- One of two equal gears that turn a drone's camera from its servo, 1 : 1, on parallel axes 24 mm apart. 100,000 a year.
- Datum: gear axis, with z = 0 at the face toward the bearing.
- Shaft: 4.6 mm, with a flat 1.5 mm from the axis. The flat starts with a shoulder at z = 0, and the shaft ends at z = 1.7.
- Screw in the shaft's end: 1.7 mm thread, collar 6 mm wide, head 1.4 mm high in all.
- On the camera's side an 11 mm foam washer presses on the face at z = 0.
- Room: the rim turns in a slot of the body, from z = −0.9 to 3.6; nearer the axis a wall stands at z = 4.2. Beside the servo's gear a screw post of the body comes within 12.95 mm of the axis, at the height of the teeth. The gear sways a little.
- Torque 20 N mm, peak 45. Speed 30° per second, reversing all the time, without lubrication.
- Play shows as nodding of the picture, so the gear must not turn on its shaft.

A distance of 24 mm at 1 : 1 fixes a 24 mm pitch circle. Forty teeth of module 0.6 fill it, fine enough to run smoothly and still easy to mould. At peak torque a tooth carries 45 / 12 = 3.8 N, which over 2.7 mm of width is about 6 MPa in bending.

Acetal runs without grease at this low load and speed and keeps its size, so it suits a small reversing gear. Each tooth is 0.05 mm thin, which gives 0.1 mm of backlash in the pair. The washer's drag holds the camera within that.

On the shaft no play is allowed. The D-shaped hole is 0.02 mm tight all round. Its web is 1.9 mm thick and the shaft ends 0.2 mm short of its face, so the screw's collar clamps the web on the shoulder.

A recess 6.6 mm wide and 0.8 mm deep takes the collar. The head then ends at z = 3.3, which leaves 0.9 mm to the wall for the sway.

Toward the screw post the room is too small. The rim's radius is 12.6 mm, so the servo's gear clears the post by only 0.35 mm and can strike it as it sways. The pitch circle is fixed, so the body's designer is asked to move the post 0.6 mm away from the gear, which leaves 0.95 mm for the sway. The hole for its screw in the lower shell moves with it. Behind the post only about 0.3 mm then remains to the body's wall, too thin a gap to mould, so it is to be filled. The gear stays as it is.

The part in CadQuery (millimetres):

```python
"""Tilt gear."""

import math
import cadquery as cq

PLAY = 0.2
CUP = 6.4
AXLE_D = 4.6
AXLE_FLAT = 1.5
MODULE = 0.6
TEETH = 40
BACKLASH = 0.05
GEAR_W = 2.7
GEAR_WEB = 1.9


def polar(r, angle):
    return r * math.cos(math.radians(angle)), r * math.sin(math.radians(angle))


def axle_section(grow=0):
    """The sketch of the D-shaped end of the trunnion and of the servo's shaft."""
    r, flat = AXLE_D / 2 + grow, AXLE_FLAT + grow
    y = math.sqrt(r * r - flat * flat)
    return cq.Workplane("XY").moveTo(-flat, -y).threePointArc((r, 0), (-flat, y)).close()


def gear_teeth():
    """The sketch of an involute spur gear, 20 degrees."""
    pitch = MODULE * TEETH / 2
    base = pitch * math.cos(math.radians(20))
    involute = lambda r: math.tan(math.acos(base / r)) - math.acos(base / r)
    half = lambda r: math.degrees((math.pi * MODULE / 2 - BACKLASH) / (2 * pitch) + involute(pitch) - involute(max(r, base)))
    radii = (pitch - 1.25 * MODULE, pitch, pitch + MODULE)
    teeth = cq.Workplane("XY")
    for k in range(TEETH):
        a = 360 * k / TEETH
        up, down = [polar(r, a - half(r)) for r in radii], [polar(r, a + half(r)) for r in radii[::-1]]
        teeth = teeth.lineTo(*up[0]) if k else teeth.moveTo(*up[0])
        teeth = teeth.threePointArc(up[1], up[2]).lineTo(*down[0]).threePointArc(down[1], down[2])
    return teeth.close()


cup = cq.Workplane("XY", origin=(0, 0, GEAR_WEB)).circle((CUP + PLAY) / 2).extrude(GEAR_W - GEAR_WEB)

result = (
    gear_teeth()
    .extrude(GEAR_W)
    .cut(cup)
    .cut(axle_section(-0.02).extrude(GEAR_WEB))  # snug; the collar screw clamps the web on the flat's shoulder
)
```
